A ring-shaped circuit board joins the coils of a 400 V motor, and a low-voltage encoder cable crosses right above it. The live joints must be shut off from that cable. Heights are from the board's top, x and y from the motor's axis.

- Board: 78 mm bore, 126 mm outside, 2 mm thick.
- Wire ends stand 1 mm above it, over most of the ring.
- A plug header rises 8.5 mm. It is 20.4 mm wide, centred on x = -17.3, and runs outward from y = 43.5. It must stay reachable.
- The cable, free to rub, lies from 3.6 mm up.
- The finished stator slides into a housing with a 132 mm bore, heated to 180 °C to take it.
- Up to 130 °C in service; the material must not feed a flame.
- It is bonded on and never removed.
- One per motor, 5,000 a year.

Height decides this part: 1 mm of wire below and a cable at 3.6 mm above. A lid 1.2 mm thick with 1.8 mm of room under it tops out at 3.0 mm and clears both.

It is a shallow ring channel, moulded in flame-retardant nylon 6 with 30% glass, which insulates at 130 °C and melts only at about 220 °C, above the heated housing. A ledge on the board's outer rim sets the height. Skirts run down 4 mm inside the bore and round the outside, 2 mm past the board's underside, so a stray wire cannot reach a joint round the edge, except at the notch. They leave 0.2 mm to the board for the bond.

The outer skirt is 129.1 mm across at its widest, so the stator still passes the 132 mm bore. A notch 20.8 mm wide, open to the outside, lets the header through. But the header ends at y = 58.5, and beyond it the notch's edge at x = -6.9 would by itself leave a window under the roof, 3.2 mm long and 1.8 mm high, with a live wire end only 1.3 mm away. A web 1.2 mm thick shuts it, from the lid's top down to the board, and from y = 58.7 to y = 63.2, 1.5 mm past the window's end. It stands 1 mm into the notch, to x = -7.9, and clears the 18 mm wide plug by 0.4 mm; its other 0.2 mm joins it to the notch's leaning edge. Only the way round the board's bare edge, below the notch, stays open. All walls lean for draft, and one half of the mould forms both skirts.

The model, in CadQuery:

```python
"""Board cover. Shuts the live joints off from the feedback leads. It lies on the board's top at z = 0, and is notched for the header."""

import math
import cadquery as cq

DRAFT = 1
BOARD_D = 126
BOARD_BORE = 78
LID_T, LID_ROOM, LID_SKIRT, LID_PLAY = 1.2, 1.8, 4, 0.2      # the board's cover
HEADER_AT = (-17.3, 45.5)
HEADER_W = 20.4
HEADER_BACK = 2
HEADER_L = 15


def lean(height, angle):
    return height * math.tan(math.radians(angle))


inner, outer, top = BOARD_BORE / 2 - LID_PLAY, BOARD_D / 2 + LID_PLAY, LID_ROOM + LID_T
slope = lean(LID_SKIRT, DRAFT)
part = (
    cq.Workplane("XZ")
    .polyline([(inner - LID_T - 2 * slope, top), (inner - LID_T, -LID_SKIRT), (inner - slope, -LID_SKIRT), (inner, LID_ROOM),
               (outer - LID_T, LID_ROOM), (outer - LID_T + slope, 0), (outer, 0), (outer + slope, -LID_SKIRT),
               (outer + LID_T, -LID_SKIRT), (outer + LID_T + 2 * slope, top)])
    .close()
    .revolve(360, (0, 0, 0), (0, 1, 0))
    .edges("%CIRCLE")
    .edges(cq.selectors.BoxSelector((-outer, -outer, LID_ROOM - 0.1), (outer, outer, LID_ROOM + 0.1)))
    .fillet(0.6)
)

notch = (
    cq.Workplane("XY", origin=(HEADER_AT[0], HEADER_AT[1] - HEADER_BACK - LID_PLAY + HEADER_L, top))
    .placeSketch(cq.Sketch().rect(HEADER_W + 2 * LID_PLAY, 2 * HEADER_L).vertices().fillet(0.5))
    .extrude(-top - LID_SKIRT, taper=-DRAFT)
)

# A web shuts the window that the notch leaves beyond the header's end; it laps the notch's leaning edge
web_x, web_y = HEADER_AT[0] + HEADER_W / 2 + 2 * LID_PLAY, HEADER_AT[1] - HEADER_BACK + HEADER_L + LID_PLAY
web = (
    cq.Workplane("XY", origin=(web_x - LID_T / 2, (web_y + outer) / 2, top))
    .rect(LID_T, outer - web_y)
    .extrude(-top, taper=DRAFT)
)

result = part.cut(notch).union(web)
```
